- Upright pivot between a swinging arm and the cargo door of an indoor robot. The door rests on two arms, one above the other.
- Datum: the arm's underside, upward positive.
- Arm: aluminium, 8 mm thick, with an 8 mm reamed hole.
- Door: 3 mm sheet with a plastic flanged bush, bore 8 mm. The bush's 1 mm flange lies on the arm, so bush and sheet together reach from 8 to 12 mm.
- Motion: 110° each way at every delivery, unlubricated.
- Load: up to 200 N sideways if someone pulls the door; its weight goes through the flange. The door must not lift off.
- Room: 4 mm below the arm, 15 mm above it.
- The door has to come off for repair.
- 1,000 a year.

The pin must stay fixed in the arm and turn only in the bush, so it has two diameters. The lower 7.5 mm is 8.03 mm across and presses into the reamed hole. Above it the journal is 7.96 mm and runs free.

An 11 mm head, 1.5 mm thick, stops the pin at the arm's underside and leaves room below.

Strength is no issue. The 200 N acts 2 mm above the arm, so bending is 400/50 = 8 MPa. The bush sets the diameter.

The journal is 4.2 mm long, 0.2 more than bush and sheet, so the clip does not pinch the door. A 6 mm groove above takes a push-on clip, and with that off the door can lift from this pin.

Stainless 303 turns easily and keeps a clean running face against dry plastic, with no plating to wear through. Journal and groove are turned from bar in one set-up; the head is faced after parting off.

The part in build123d (millimetres):

```python
"""Hinge pin."""

from functools import cache
from build123d import *

PITCH = {3: 0.5, 4: 0.7, 5: 0.8, 6: 1, 8: 1.25}
SUNK_HEAD = 9
DEEP_SUNK = 0.5
SINKS = {"sink": SUNK_HEAD, "deep sink": SUNK_HEAD + 2 * DEEP_SUNK}
CLIPS = {6: (12, 0.7), 8: (16, 1)}  # DIN 6799 by groove: outside, thickness
PRESS = 0.03
RUN = 0.04
END_PLAY = 0.2
SHEET = 3
LEVER_T = 8
HINGE_D = 8
BUSH_FLANGE = 1


def bore_tools(holes):
    tools = []
    for at, along, d, depth, kind in holes:
        profile = [(0, 0), (d, 0), (d, depth), (0, depth)]
        if kind == "blind":
            core, floor = d - PITCH[d], depth + 3 * PITCH[d]
            profile[3:] = [(core, depth), (core, floor), (0, floor + 0.3 * core)]
        if kind in SINKS:
            profile[1:2] = [(SINKS[kind], 0), (d, (SINKS[kind] - d) / 2)]
        tools.append(Solid.revolve(half_section(profile).face(), 360, Axis.Z).moved(Plane(at, z_dir=along).location))
    return tools


def chamfered(profile):
    """Corners are (diameter, z) or (diameter, z, chamfer)."""
    corners = []
    for k, (d, z, *size) in enumerate(profile):
        here = Vector(d / 2, z)
        ways = [(Vector(p[0] / 2, p[1]) - here).normalized() for p in (profile[k - 1], profile[(k + 1) % len(profile)])]
        corners += [here + way * size[0] for way in ways] if size else [here]
    return [(round(2 * p.X, 3), round(p.Y, 3)) for p in corners]


def half_section(profile):
    with BuildSketch(Plane.XZ) as section:
        Polygon(*[(d / 2, z) for d, z in chamfered(profile)], align=None)
    return section.sketch


def turned(profile, holes=()):
    with BuildPart() as piece:
        revolve(half_section(profile), Axis.Z)
        if holes:
            add(bore_tools(holes), mode=Mode.SUBTRACT)
    return piece.part


def clip_end(d, z, groove):
    """A pin's end from z on, with the groove of its DIN 6799 clip."""
    lip = z + CLIPS[groove][1] + 0.05
    return [(d, z), (groove, z), (groove, lip), (d, lip), (d, lip + 2, 0.5), (0, lip + 2)]


JOURNAL_L = BUSH_FLANGE + SHEET + END_PLAY
HINGE_PIN = [(0, -1.5), (11, -1.5, 0.3), (11, 0), (HINGE_D + PRESS, 0), (HINGE_D + PRESS, LEVER_T - 0.5), (HINGE_D - RUN, LEVER_T),
             *clip_end(HINGE_D - RUN, LEVER_T + JOURNAL_L, 6)]


@cache
def make_hinge_pin():
    return turned(HINGE_PIN)


result = make_hinge_pin()
```
